- Joins the steering shaft of a glass lifter to the drive wheel unit below it, carries the foot guard, and ends the steering range at 90° each way.
- Datum: steering axis, and the top face of the drive unit.
- Shaft: a 40 mm spigot from above, under a 52 mm collar.
- Drive unit: four M10 threads, 14 mm deep, at ±34 mm by ±34 mm.
- Foot guard: two hangers from below, front and rear, each with two M6 threads 101 mm from the axis and 8 mm either side of the middle.
- Stop: a fixed 16 mm pin hangs from the chassis, 78 mm ahead of the axis. Its tip is 1 mm above the datum, and the chassis can rise 5 mm.
- Loads: 1.5 kN against the stop pin; 1.4 kN of wheel thrust at the floor, 250 mm below.
- Room: the mast comes within 133 mm of the axis.
- Wet and dirt from the floor. 200 a year.

One flat plate can do all three jobs. I laser-cut it from 12 mm S355 and weld it to the shaft, whose spigot sits in a 40.2 mm hole.

The stop is an arc slot 18 mm wide on a 78 mm radius, so the pin has 1 mm of play all round. The slot's centreline ends 0.7° short of 90° each way; the play makes up the rest, and the pin lands at 90°.

The thickness follows from the floating chassis. The pin reaches 11 mm into the plate, and when the chassis rises 5 mm it is still 6 mm deep.

The outside is 250 mm. That covers the guard's screws at 101 mm and passes the mast with almost 8 mm to spare. The slot lies between the two bolt patterns, with about 15 mm of steel left inside it and 11 mm outside.

The part in build123d (millimetres):

```python
"""Steering disc. The arc slot ends on the stop pin at full lock."""

from math import degrees
from build123d import *

SIDES = (-1, 1)
CLEAR = {4: 4.5, 5: 5.5, 6: 6.6, 8: 9, 10: 11, 12: 13.5}  # ISO 273 clearance holes
STEER_BUSH = (40, 44, 40, 53, 2)
STEER_RANGE = 90
DISC_D = 250
DISC_T = 12
DRIVE_BOLTS = [(x, y) for x in (-34, 34) for y in (-34, 34)]
STOP_R, STOP_D, STOP_PLAY = 78, 16, 1
HANGER_SCREWS = [(101, -8), (101, 8)]


def holes(d, *places):
    """Round holes in the sketch that is being drawn."""
    with Locations(*places):
        Circle(d / 2, mode=Mode.SUBTRACT)


swing = STEER_RANGE - degrees(STOP_PLAY / STOP_R)
with BuildPart() as disc:
    with BuildSketch():
        Circle(DISC_D / 2)
        holes(STEER_BUSH[0] + 0.2, (0, 0))
        holes(CLEAR[10], *DRIVE_BOLTS)
        holes(CLEAR[6], *[(s * x, y) for s in SIDES for x, y in HANGER_SCREWS])
        SlotArc(Edge.make_circle(STOP_R, start_angle=180 - swing, end_angle=180 + swing), STOP_D + 2 * STOP_PLAY, mode=Mode.SUBTRACT)
    extrude(amount=DISC_T)

result = disc.part
```
